Sorted parts, 50 mm across, 20 mm high and 0.3 kg, drop behind a belt conveyor and must slide back under it to the pupil in front, where at least five wait. The datum is the slot's centre on the far rail's outer face. Parts fall from a guide 65 mm deep that ends 12 mm below the datum; its 1.5 mm tabs share M6 screws with this piece at ±68 mm. The belt's underside is 28 mm below the datum, its edges 10 and 90 mm toward the pupil. A hanger supports the piece 46 mm toward the pupil and 118 mm down, in a window that leans for a 30 degree slope: 106 mm wide and 50.5 mm high for the tray's walls, and 62 mm high over the 97 mm between the hooks that reach over them. A separate end wall, 105 mm wide between its side tabs, closes the lower end with four M4 screws. It stands 2.5 mm off the floor's end and leans 10 degrees over the floor; its screws sit 14 mm from its inner face, 16 and 38 mm from its lower edge. A hand may press 150 N there. Three a year, indoors.

Thirty degrees gives tan 30 = 0.58, more than the 0.4 to 0.5 of dry metal sliding on metal, so a moving part keeps sliding. From rest, clean dry metal can reach 0.6 to 0.8, so a part that has stopped may need a push; that is to be tested with each metal. I fold a tray from 1.5 mm stainless, which stays smooth without a coating.

It is 105 mm wide with 50 mm sides, to pass the hanger's window. A 417 mm floor puts the upper wall just behind the guide, and six parts in single file stay clear of the drop. Square to the floor, 58 mm remain under the belt; a part's diagonal is 54 mm.

At the top the side walls rise into lugs, which fold outward into ears for the shared screws. The ears are bent first, then the upper end, then the sides. The lower end stays open so that the tray can be slid through its hanger before the end wall goes on.

A 150 N hand at the lower end acts 246 mm from the hanger: 37 N m, or about 18 MPa in the tray's section. The ears, 48 mm beyond the hanger, then hold the upper end down with some 770 N; that is to be tested.

The part in OpenSCAD (millimetres):

```openscad
// Chute. A tray that runs back under the belt; two ears share the guide's screws, and it lies in the hanger.

$fn = 96;
eps = 0.01;

CLEAR_4 = 4.5;  // ISO 273 medium
CLEAR_6 = 6.6;
CONVEYOR_W = 100;
AXIS_Z = 440;
SIDE = CONVEYOR_W / 2;
THIN = 1.5;  // stainless sheet, its inside bend radius, and its corners
THIN_R = 1.5;
THIN_CORNER = 3;
GUIDE_W = 158;
GUIDE_SCREW_X = 68;
CHUTE_W = 105;
CHUTE_L = 417;
CHUTE_WALL = 50;
CHUTE_SLOPE = 30;  // a dry part slides up to a friction of 0.57
CHUTE_Y = -242;  // lower end's underside, from the belt's middle and from the floor; 58 stay free under the belt, more than a part's diagonal
CHUTE_Z = 180;
CHUTE_LUG = 38;
CHUTE_TOP = 16;
EAR_UP = 14;
EAR_DOWN = 14;
CORNER_GAP = 3.5;
CHUTE_END_LEAN = 10;
CHUTE_END_GAP = 2.5;
CHUTE_END_HOLES = [[14, 16], [14, 38]];

function unit(v) = v / norm(v);

// The arc that rounds corner p between its neighbours a and b.
function corner_arc(a, p, b, r) =
    let (
        u = unit(a - p),
        w = unit(b - p),
        h = acos(u * w) / 2,
        centre = p + unit(u + w) * r / sin(h),
        start = p + u * r / tan(h) - centre,
        from = atan2(start.y, start.x),
        sweep = (180 - 2 * h) * sign(cross(p - a, b - p)),
        steps = ceil($fn / 4)
    )
    [for (i = [0:steps]) centre + r * [cos(from + sweep * i / steps), sin(from + sweep * i / steps)]];

// A face through [u, v] or [u, v, corner radius].
module outline(points) {
    n = len(points);
    flat_points = [for (p = points) [p[0], p[1]]];
    polygon([
        for (i = [0:n - 1])
            each len(points[i]) > 2
                ? corner_arc(flat_points[(i + n - 1) % n], flat_points[i], flat_points[(i + 1) % n], points[i][2])
                : [flat_points[i]]
    ]);
}

// The section of a bent sheet that lies to the left of a line; the line bends to the left.
module folded(line, thickness, radius) {
    n = len(line) - 1;
    ways = [for (i = [0:n - 1]) unit(line[i + 1] - line[i])];
    near = [for (i = [0:n]) i == 0 || i == n ? line[i] : [line[i].x, line[i].y, radius + thickness]];
    far = [
        for (i = [n:-1:0])
            let (
                before = ways[max(i - 1, 0)],
                after = ways[min(i, n - 1)],
                s = before + after,
                p = line[i] + [-s.y, s.x] * thickness / (1 + before * after)
            )
            i == 0 || i == n ? p : [p.x, p.y, radius]
    ];
    outline(concat(near, far));
}

// A section in y and z, drawn out along x.
module across(width) {
    rotate([90, 0, 90]) linear_extrude(height = width, center = true) children();
}

// The sloping floor, from the far rail's slot.
TRAY_Y = CHUTE_Y - SIDE;
TRAY_Z = CHUTE_Z - AXIS_Z;
module on_slope() {
    translate([0, TRAY_Y, TRAY_Z]) rotate([CHUTE_SLOPE, 0, 0]) children();
}

EAR_FOLD = THIN + THIN + THIN_R;  // an ear lies on the guide's tab; here its bend meets the side wall

// A point of the side wall as [along the floor, above it].
function on_tray(y, z) = [
    (y - TRAY_Y) * cos(CHUTE_SLOPE) + (z - TRAY_Z) * sin(CHUTE_SLOPE),
    (z - TRAY_Z) * cos(CHUTE_SLOPE) - (y - TRAY_Y) * sin(CHUTE_SLOPE)
];

// Where the upright line at y meets the side wall's top edge.
function under_lug(y) =
    let (p = on_tray(y, 0))
    [p.x - (p.y - CHUTE_WALL) * tan(CHUTE_SLOPE), CHUTE_WALL];

LUG_BACK = EAR_FOLD + CHUTE_LUG;
RELIEF = EAR_FOLD + THIN;  // under the ear the lug stands back from the bend
CHUTE_BACK = TRAY_Y + CHUTE_L * cos(CHUTE_SLOPE);  // the upper end's wall stands upright, just behind the guide
CHUTE_FOLD = THIN + THIN_R;

half = CHUTE_W / 2;
flat = CHUTE_L - CORNER_GAP;

CHUTE_SIDE = [
    [0, CHUTE_FOLD],
    [flat, CHUTE_FOLD],
    [flat, CHUTE_FOLD + 1],
    concat(on_tray(CHUTE_BACK - CORNER_GAP, -CHUTE_TOP), [THIN_CORNER]),
    concat(on_tray(LUG_BACK, -CHUTE_TOP), [THIN_CORNER]),
    concat(on_tray(LUG_BACK, EAR_UP), [THIN_CORNER]),
    on_tray(EAR_FOLD, EAR_UP),
    on_tray(EAR_FOLD, -EAR_DOWN),
    on_tray(RELIEF, -EAR_DOWN),
    under_lug(RELIEF),
    [(CHUTE_WALL - CHUTE_FOLD - 1) * tan(CHUTE_END_LEAN), CHUTE_WALL, THIN_CORNER],
    [0, CHUTE_FOLD + 1]
];

floor_line = [[0, 0], [CHUTE_L, 0], on_tray(CHUTE_BACK, -CHUTE_TOP)];
sides = [[-half, CHUTE_FOLD + 1], [-half, 0], [half, 0], [half, CHUTE_FOLD + 1]];
ear = [[half - THIN, RELIEF], [half - THIN, THIN], [GUIDE_W / 2, THIN]];

// The floor and the upper end's wall, with that wall's top corners rounded.
module floor_sheet() {
    difference() {
        on_slope() across(2 * (half - CORNER_GAP)) folded(floor_line, THIN, THIN_R);
        for (a = [0, 1])
            mirror([a, 0, 0])
                translate([half - CORNER_GAP - THIN_CORNER, CHUTE_BACK + eps, -CHUTE_TOP - THIN_CORNER])
                    rotate([90, 0, 0])
                        linear_extrude(height = THIN + 2 * eps)
                            difference() {
                                square(THIN_CORNER + eps);
                                circle(THIN_CORNER);
                            }
    }
}

module side_bends() {
    on_slope()
        translate([0, flat, 0])
            rotate([90, 0, 0])
                linear_extrude(height = flat) folded(sides, THIN, THIN_R);
}

module side_wall() {
    on_slope() translate([half - THIN / 2, 0, 0]) across(THIN) outline(CHUTE_SIDE);
}

module ear_sheet() {
    difference() {
        linear_extrude(height = 2 * EAR_UP, center = true) folded(ear, THIN, THIN_R);
        translate([GUIDE_SCREW_X, THIN - eps, 0])
            rotate([-90, 0, 0])
                cylinder(d = CLEAR_6, h = THIN + 2 * eps);
    }
}

module end_holes() {
    on_slope()
        translate([0, -CHUTE_END_GAP, 0])
            rotate([-CHUTE_END_LEAN, 0, 0])
                for (p = CHUTE_END_HOLES)
                    translate([0, p[0], p[1]])
                        rotate([0, 90, 0])
                            cylinder(d = CLEAR_4, h = CHUTE_W + 2 * eps, center = true);
}

difference() {
    union() {
        floor_sheet();
        side_bends();
        for (a = [0, 1])
            mirror([a, 0, 0]) {
                side_wall();
                ear_sheet();
            }
    }
    end_holes();
}
```
